Seal the joint between the two plastic halves of a wall-mounted outlet box to IP44. The halves close on hard stops with four corner screws, and a fitter may open them several times over the years.

Datum: centre of the joint. The base has a groove 2.5 mm wide and 3.6 mm deep; a tongue on the cover, 1.4 mm wide, reaches 2 mm into it along its centre line. The groove's centre line is a rectangle of 175.4 × 105.4 mm, stepped in by 9.6 mm both ways at each corner to pass inside the screws. The steps have an inner radius of 5.9 mm and outer radii of 3.6 mm. At ten places pips narrow the groove to 1.8 mm.

The seal must stay in the groove when the cover is off. Yearly need: 30,000.

With the box shut, 1.6 mm of height is left under the tongue. A round cord of 2 mm is squeezed there by 20%, enough to seal while four screws can still close it. The groove is 2.5 mm wide, so the rubber has room to spread sideways. The 1.8 mm pips pinch the cord and hold it while the box is open.

I mould it in EPDM as one closed ring, already in the shape of the groove. A cut cord would leave a butt joint, which is a likely leak, and would have to be coaxed round twelve tight bends at the corners by hand. The mould parts at the middle of the round section, so no draft is needed. The section is the same all the way round.

The model, in CadQuery:

```python
"""Cover gasket."""

import cadquery as cq

BOX_W, BOX_H, BOX_R = 180, 110, 6
SEAL_INSET = 2.3
CORD = 2


def seal_line(inset):
    """The box's outline, led inside the corner screws"""
    notch = 3.6 + inset
    return (
        cq.Sketch()
        .rect(BOX_W - 2 * inset, BOX_H - 2 * inset)
        .rarray(BOX_W, BOX_H, 2, 2)
        .rect(2 * (BOX_R + notch), 2 * (BOX_R + notch), mode="s")
        .reset()
        .vertices("not (>X or <X or >Y or <Y)")
        .fillet(notch)
        .reset()
        .vertices(">X or <X or >Y or <Y")
        .fillet(5.9 - inset)
        .reset()
    )


path = seal_line(SEAL_INSET).wires().val()
start = cq.Plane(origin=path.positionAt(0), xDir=(0, 0, 1), normal=path.tangentAt(0))

result = cq.Workplane(start).circle(CORD / 2).sweep(path)
```
